The left flank of an instrument's hood. Datum: top of the base, under the nozzle array; y to the rear, z up.

- It joins a rolled hood sheet that covers front, top and rear from z 285 upwards. Inside, that sheet measures y −66.8 to 193.5 and reaches z 414.8, with corner radii of 53.8 in front and 18.8 at the rear.
- The joint must be closed and permanent, without visible fasteners.
- Inboard, with 0.4 mm of air, stands a structural side plate full of screw heads, which should not be seen. Its front edge rises at y 59.5 to about z 228, then slants forward at 14° to y −66, z 259.
- M3 threads in that plate at y 82 and 170, z 21 can hold the hood.
- The hood lifts off upwards for service.
- Splashes and alcohol wipes. 200 a year.

I let this panel run from the top of the hood right down to the base. It then hides the whole side plate and its screws, and the hood needs no separate lower cover.

Above z 285 its outline follows the inside of the rolled sheet, so the two meet in a corner seam that is TIG welded and sanded flush. Below, it follows the side plate's slanted front edge, with corner radii of 10 and 15 mm. It ends 0.3 mm above the base.

The hood's flank is held by two screws near the bottom, through 4 mm holes. The extra clearance over M3 takes up the welded hood's tolerance.

It is flat DC01 sheet, 1.2 mm thick, cut by laser. No bend is needed, because the weld to the rolled sheet stiffens the upper edge. The cut edges are brushed to a 0.3 mm radius, and powder coating follows the welding so that it covers the seam.

CAD program (build123d, mm):

```python
"""Hood side. y and z count from the brief's datum, x from the panel's outer face."""

import math
from collections import Counter
from types import SimpleNamespace as Sizes
from build123d import *

def grid(xs, ys):
    return [(x, y) for x in xs for y in ys]


SHEET = 1.2
EDGE_BREAK = 0.3  # abrasive brushes round the covers' cut edges before the powder coat
FOOT = Sizes(d=28, end=25, h=14, web=5, screw=4)
BASE_T = 10
BASE_TOP_Z = FOOT.h + BASE_T
COLUMN_FRONT = 59.5
COLUMN_REAR = 193.5
NOSE_Z = 283
NOSE_R = 10
GUSSET_ANGLE = 14
GUSSET_R = 15
PANEL_GAP = 0.3
HOOD_FRONT = -68
HOOD_TOP_Z = 440
HOOD_R = 55
HOOD_REAR, HOOD_REAR_R = COLUMN_REAR + SHEET, 20
HOOD_SIDE_SCREWS = grid((82, 170), [45])
HOOD_HOLE = 4
CUT = Mode.SUBTRACT


def outline(corners):
    """A sketch through corners (u, v) or (u, v, radius)."""
    with BuildSketch() as sketch:
        Polygon(*[corner[:2] for corner in corners], align=None)
        for u, v, radius in (corner for corner in corners if len(corner) == 3):
            fillet(sketch.vertices().sort_by_distance((u, v, 0))[0], radius)
    return Sketch([face if face.normal_at().Z > 0 else -face for face in sketch.faces()])


def gusset(nose):
    """The front edge of a side, from under the hood down to the base; z counts from the base's top."""
    drop = (COLUMN_FRONT - nose) * math.tan(math.radians(GUSSET_ANGLE))
    return [(nose, NOSE_Z - BASE_TOP_Z, NOSE_R), (COLUMN_FRONT, NOSE_Z - drop - BASE_TOP_Z, GUSSET_R)]


def cut_edges(sheet, thickness):
    """Where both skins of a flat or bent sheet end, round holes aside."""
    skins = [face for face in sheet.faces() if 2 * face.area > thickness * sum(edge.length for edge in face.edges())]
    shared = Counter(edge for face in skins for edge in face.edges() if not edge.is_closed)
    return [edge for edge, count in shared.items() if count == 1]


def hood_profile(inset):
    """The hood's two top corners seen from the side, the rear one first; z counts from the base's top."""
    top = HOOD_TOP_Z - BASE_TOP_Z - inset
    return [(HOOD_REAR - inset, top, HOOD_REAR_R - inset), (HOOD_FRONT + inset, top, HOOD_R - inset)]


with BuildPart() as side:
    with BuildSketch(Plane.YZ):
        add(outline([(COLUMN_FRONT, PANEL_GAP), (HOOD_REAR - SHEET, PANEL_GAP), *hood_profile(SHEET), *gusset(HOOD_FRONT + SHEET)]))
        with Locations(*[(y, z - BASE_TOP_Z) for y, z in HOOD_SIDE_SCREWS]):
            Circle(HOOD_HOLE / 2, mode=CUT)
    extrude(amount=SHEET)
    fillet(cut_edges(side, SHEET), EDGE_BREAK)

result = side.part
```
